In the robot's nose, a disinfectant tank and a pump stand in a drip pan. We need the floor under them, ten a year. Datum: the floor's middle at the top of the frame rails, x across, y toward the tail, in mm.

- Rails: 30 wide, at x = ±165, with M4 threads at y = ±36.
- Pan: 376 × 124, middle at (0, −5), lying flat on the floor. Its 9.2 mm drain spout points down at (132, −48).
- M4 screws come down through the pan: tank (−179, −50), (105, −50), (105, 40), (−179, 40); pump (116, 12), (180, 12).
- A radar hangs underneath on M4 screws at (±57, −53).
- Room: 240 to each side, 70 forward, 75 back.

Full, it all weighs about 4 kg; count three times that for bumps. Disinfectant may drip on it. The pan hides the top, so nuts can't be reached.

Since nuts can't be reached, the floor itself has to hold the threads. I use 5 mm 5052-H32 sheet, which gives an M4 screw seven turns and stands up to drips without paint. It is laser-cut flat, then drilled and tapped.

The plate measures 400 × 136 mm and backs the whole pan. It spans 300 mm between the rails. With 120 N in the middle the stress is 120 × 300 / 4 / 567 = 16 MPa, and it sags about 0.7 mm.

Four countersunk holes take the screws into the rails. Their heads end flush, so the pan lies flat. Eight threads go right through: six for tank and pump, and two that the radar's screws enter from below. The spout passes a 14 mm hole with 2.4 mm to spare all round. The corners have an 8 mm radius.

CAD program (build123d, mm):

```python
"""Nose tray."""

import math
from dataclasses import dataclass
from build123d import *

PITCH = {3: 0.5, 4: 0.7, 5: 0.8, 6: 1, 8: 1.25, 10: 1.5, 12: 1.75, 16: 2}
CLEAR = {3: 3.4, 4: 4.5, 5: 5.5, 6: 6.6, 8: 9, 10: 11, 12: 13.5}
SUNK_HEAD = {3: 6.72, 4: 8.96, 5: 11.2, 3.4: 6.9, 4.5: 9.2, 5.5: 11.4}  # ISO 10642 heads, and the countersinks of their clearance holes
DRILL_POINT = 0.3  # height of a drill's cone for each millimetre of its diameter
ARM_Y = -15
FAN = 80
FAN_HOLES = 71.5
TUBE = 30
RAIL_X = 165
TOWER = 76
TRAY_T = 5
TRAYS = {"Nose tray": (-425, 400, 136), "Front tray": (-215, 480, 136), "Middle tray": (ARM_Y, 480, 120), "Rear tray": (200, 480, 166), "Tail tray": (410, 480, 106)}  # middle, width, length
UNITS = {  # tray, middle on it, length, width, height
    "Tank": ("Nose tray", (-37, -5), 270, 110, 100), "Pump": ("Nose tray", (148, 12), 50, 70, 45),
    "Computer": ("Front tray", (-140, 11), 150, 110, 60), "Converter": ("Front tray", (5, 11), 70, 110, 40), "Charge diode": ("Middle tray", (62, 36), 36, 30, 22),
    "Arm controller": ("Rear tray", (46, 2), 340, 130, 95), "Contactor": ("Rear tray", (-186, -40), 66, 46, 48), "Contactor-2": ("Tail tray", (-106, 0), 66, 46, 48),
    "Safety controller": ("Rear tray", (-186, 20), 66, 56, 45), "Wheel drive": ("Tail tray", (22, -7), 130, 90, 38),
    "Radar": ("Nose tray", (0, -53), 100, 28, 60), "Radar-2": ("Tail tray", (0, 38), 100, 28, 60)}  # the radars hang under their trays, and look out through the shells
POWER_BOARD_AT = (150, 11)
POWER_BOARD_HOLES = (140, 90)
FAN_X = (-105, -15)
BATTERY_PLUGS = {"drives": (106, 0), "converter": (106, -30), "charge": (134, 0), "key": (134, -30)}
TRAY_BUSHES = {"Middle tray": {**BATTERY_PLUGS, "servo": (52, -55)}, "Rear tray": {"radars": (-128, 97)}, "Tail tray": {"right": (125, 385), "left": (125, 425)}}  # where leads go through the trays
BUSH_HOLE = 20
APRON_TRAYS = ("Front tray", "Rear tray")
APRON_HALF = 145
APRON_END = TOWER + TUBE / 2 + 1
LINER_T = 1.5
LINER_Y = (-298, 468.5)
LINER_FOOT = 20
LINER_SCREWS, END_WALL_SCREWS = (232, (-240, -160, -15, 125, 262, 410)), (-205, -110, 110, 205)
BULKHEAD_Y = -284
PAN_DRAIN = (132, -48)


def flat(points, at=Plane.XY):
    """A sketch through (u, v) points; a third number rounds that corner."""
    face = Face(Wire.make_polygon([p[:2] for p in points]))
    for u, v, radius in (p for p in points if len(p) > 2):
        face = face.fillet_2d(radius, [face.vertices().sort_by_distance((u, v, 0))[0]])
    return face.moved(at.location)


def oblong(u0, u1, v0, v1, radius=0):
    return [(u, v, radius) if radius else (u, v) for u, v in ((u0, v0), (u1, v0), (u1, v1), (u0, v1))]


def corners(u, v):
    return [(-u, -v), (u, -v), (u, v), (-u, v)]


def top(z):
    return Plane.XY.offset(z)


@dataclass
class Holes:
    """Holes that enter the face at. kind: plain, sunk (for a countersunk head), reamed (through), dowel (blind, reamed), tapped (through) or blind (tapped)."""
    at: Plane
    spots: list
    d: float
    depth: float
    kind: str = "plain"

    @property
    def core(self):
        if self.kind in ("reamed", "dowel"):
            return round(self.d - 0.2, 1)
        return round(self.d - PITCH[self.d], 2) if self.kind in ("tapped", "blind") else self.d

    @property
    def drilled(self):
        return self.depth + (2.5 * PITCH[self.d] if self.kind == "blind" else 0.6 if self.kind == "dowel" else 0)

    def places(self, lift=0):
        return [self.at.location * Pos(u, v, lift) for u, v in self.spots]


def drill(*patterns):
    for h in patterns:
        r, core = h.d / 2, h.core / 2
        profile = [(0, 0), (r, 0), (r, -h.depth), (0, -h.depth)]
        if h.kind in ("blind", "dowel"):
            profile[3:] = [(core, -h.depth), (core, -h.drilled), (0, -h.drilled - h.core * DRILL_POINT)]
        if h.kind == "sunk":
            profile[:2] = [(0, 1), (SUNK_HEAD[h.d] / 2 + 1, 1), (r, r - SUNK_HEAD[h.d] / 2)]
        bit = Solid.revolve(flat(profile, Plane.XZ), 360, Axis.Z)
        add([bit.moved(place) for place in h.places()], mode=Mode.SUBTRACT)


@dataclass
class Plate:
    """A flat piece on z = 0. cuts: round holes (u, v, d); windows: outlines; holes: those drilled after cutting."""
    thickness: float
    outline: list
    cuts: list = ()
    windows: list = ()
    holes: list = ()

    def sketch(self):
        with BuildSketch() as blank:
            add(flat(self.outline) if isinstance(self.outline, list) else self.outline)
            for u, v, d in self.cuts:
                with Locations((u, v)):
                    Circle(d / 2, mode=Mode.SUBTRACT)
            for window in self.windows:
                add(flat(window), mode=Mode.SUBTRACT)
        return blank.sketch.face()


def sized(spots, d):
    return [(u, v, d) for u, v in spots]


TRAY_SCREW = 36  # from a tray's middle to its screws on the rails


def tapped(thickness, spots, d):
    return Holes(top(thickness), spots, d, thickness, "tapped")


def unit_screws(name):
    _, _, length, width, _ = UNITS[name]
    return corners(length / 2 + 7, width / 2 - 10) if length > 100 else [(-length / 2 - 7, 0), (length / 2 + 7, 0)]


def shifted(spots, by):
    return [(u + by[0], v + by[1]) for u, v in spots]


FAN_SCREWS = corners(FAN_HOLES / 2, FAN_HOLES / 2)[::2]
TRAY_HOLES = Holes(top(TRAY_T), corners(RAIL_X, TRAY_SCREW), CLEAR[4], TRAY_T, "sunk")
POWER_POSTS = corners(POWER_BOARD_HOLES[0] / 2, POWER_BOARD_HOLES[1] / 2)


def tray_threads(name):
    """Those of the units on it."""
    return [spot for unit, (tray, at, *_) in UNITS.items() if tray == name for spot in shifted(unit_screws(unit), at)]


LINER_BEND = 2.5 * LINER_T
WALL_SCREW_V = LINER_BEND - LINER_FOOT + 7  # on an end wall's foot
BULKHEAD_SCREWS, TAIL_LINER_SCREWS = ([(x, y) for x in END_WALL_SCREWS] for y in (BULKHEAD_Y + LINER_BEND - WALL_SCREW_V, LINER_Y[1] - LINER_BEND + WALL_SCREW_V))


def liner_screws(side):
    return [(side * LINER_SCREWS[0], y) for y in LINER_SCREWS[1]]


def tray_shape(name):
    middle, wide, long = TRAYS[name]
    threads = tray_threads(name) + [(x, y - middle) for x, y in liner_screws(-1) + liner_screws(1) + BULKHEAD_SCREWS + TAIL_LINER_SCREWS if abs(y - middle) < long / 2]
    outline, cuts, more = oblong(-wide / 2, wide / 2, -long / 2, long / 2, 8), sized(shifted(TRAY_BUSHES.get(name, {}).values(), (0, -middle)), BUSH_HOLE), [TRAY_HOLES]
    if name == "Nose tray":
        cuts.append((*PAN_DRAIN, 14))
    if name == "Middle tray":
        cuts += [(x, 0, FAN - 4) for x in FAN_X]
        threads += [spot for x in FAN_X for spot in shifted(FAN_SCREWS, (x, 0))]
    if name == "Front tray":
        more.append(tapped(TRAY_T, shifted(POWER_POSTS, POWER_BOARD_AT), 3))
    if name in APRON_TRAYS:  # an apron closes the floor up to the cross tube
        toward, end = math.copysign(1, ARM_Y - middle), abs(ARM_Y - middle) - APRON_END
        k = 3 if toward > 0 else 1
        outline[k:k] = [(toward * u, toward * v, 3) for u, v in ((APRON_HALF, long / 2), (APRON_HALF, end), (-APRON_HALF, end), (-APRON_HALF, long / 2))]
    return Plate(TRAY_T, outline, cuts, holes=[tapped(TRAY_T, threads, 4), *more])


shape = tray_shape("Nose tray")

with BuildPart() as part:
    extrude(shape.sketch(), shape.thickness, dir=(0, 0, 1))
    drill(*shape.holes)

result = part.part
```
